Falling branches hit the base of a grapple's cylinder; it needs a roof. Datum: the cylinder's base pin, and the rear face of the rear plate that carries it.

The roof is welded to that 15 mm plate, whose top edge is level, 67 mm above the pin, and to an upright plate whose face is 90 mm inboard of the pin. The cylinder's eye is 67 mm in diameter. Its grease nipple sits 170 mm forward of the rear face and points outboard, about 22° above level, to 44 mm from the pin. It must stay in reach.

Two hose fittings, 23 mm in diameter, rise through the roof 56 mm inboard of the pin. One is upright, 110 mm forward; the other leans 28° forward from it. They sway up to 4 mm to either side as the cylinder works. A sleeved hose lies on top. 60 a year.

A guard that takes knocks but no working load can be plain S235 sheet, 6 mm thick, laser cut and bent once.

The level part rests on the rear plate's edge and runs 106 mm out from the upright plate, to 16 mm beyond the pin. From there it slopes down at 66° to just below the pin's height, so branches slide off. The slope passes the eye with about 5 mm to spare. The bend has an inside radius of 8 mm, kind to the hose on top.

The nipple reaches further out than the slope's inner face, so a full-depth roof would hit it. I make the sheet 150 mm deep, and the nipple stands free 20 mm in front of its edge.

The fittings get a notch open to the front, 36 mm wide with a round end. That leaves 6 mm on each side in mid-sway, more than the 4 mm they move.

CAD program (CadQuery, mm):

```python
"""Shoulder: the roof over the cylinder's base.
The origin is on top of the sheet, at its front edge and the upright plate; x runs inboard, y to the rear, z up.
The base pin's axis is at x = -90, z = -73, and the rear plate's rear face at y = 150."""

import math
import cadquery as cq

PIVOT_D = 35
LEVER_D = 50
PLATE_T, FRAME_FRONT, JAW_ROOM = 15, -240, 190
FRAME_BACK = FRAME_FRONT + PLATE_T
REAR_Y, JAW_Y = FRAME_BACK + JAW_ROOM, FRAME_BACK + JAW_ROOM / 2
PIVOT_GRIP = JAW_ROOM + 2 * PLATE_T
HANGER_FOOT = 512
JAW_ANCHOR = (-200, 445)
NARROW_JAW = 118
SHOULDER_T, SHOULDER_R, SHOULDER_TOP, SHOULDER_FRONT, SHOULDER_KNEE, SHOULDER_FOOT = 6, 8, HANGER_FOOT + 6, -170, -216, (-256, 428)
JAW_RAM = dict(bore=100, rod=50, tube=115, closed=308, stroke=146, neck=44, nose=56, base_eye=(66, JAW_ROOM - 1, PIVOT_D), rod_eye=(78, NARROW_JAW - 2 * PLATE_T - 1, LEVER_D), ports=((56, -90), (56, -62)), boss=7, nipple=(160, 60))

spots = (0, 0), (SHOULDER_KNEE + PIVOT_GRIP / 2, 0), (SHOULDER_FOOT[0] + PIVOT_GRIP / 2, SHOULDER_FOOT[1] - SHOULDER_TOP)
depth = REAR_Y + PLATE_T - SHOULDER_FRONT

top, knee, foot = spots
angle = math.atan2(knee[1] - foot[1], knee[0] - foot[0])
inner_knee = (knee[0] + SHOULDER_T * math.tan(angle / 2), -SHOULDER_T)
inner_foot = (foot[0] + SHOULDER_T * math.sin(angle), foot[1] - SHOULDER_T * math.cos(angle))

# the jaw cylinder's banjos stand in this notch
notch = (
    cq.Workplane("XY")
    .center(JAW_ANCHOR[0] + JAW_RAM["ports"][0][0] + PIVOT_GRIP / 2, 0)
    .slot2D(2 * (JAW_Y - SHOULDER_FRONT) + 36, 36, 90)
    .extrude(-SHOULDER_T)
)

result = (
    cq.Workplane("XZ")
    .polyline([top, knee, foot, inner_foot, inner_knee, (0, -SHOULDER_T)])
    .close()
    .extrude(-depth)
    .edges(cq.selectors.NearestToPointSelector((knee[0], depth / 2, knee[1])))
    .fillet(SHOULDER_R + SHOULDER_T)
    .edges(cq.selectors.NearestToPointSelector((inner_knee[0], depth / 2, inner_knee[1])))
    .fillet(SHOULDER_R)
    .cut(notch)
)
```
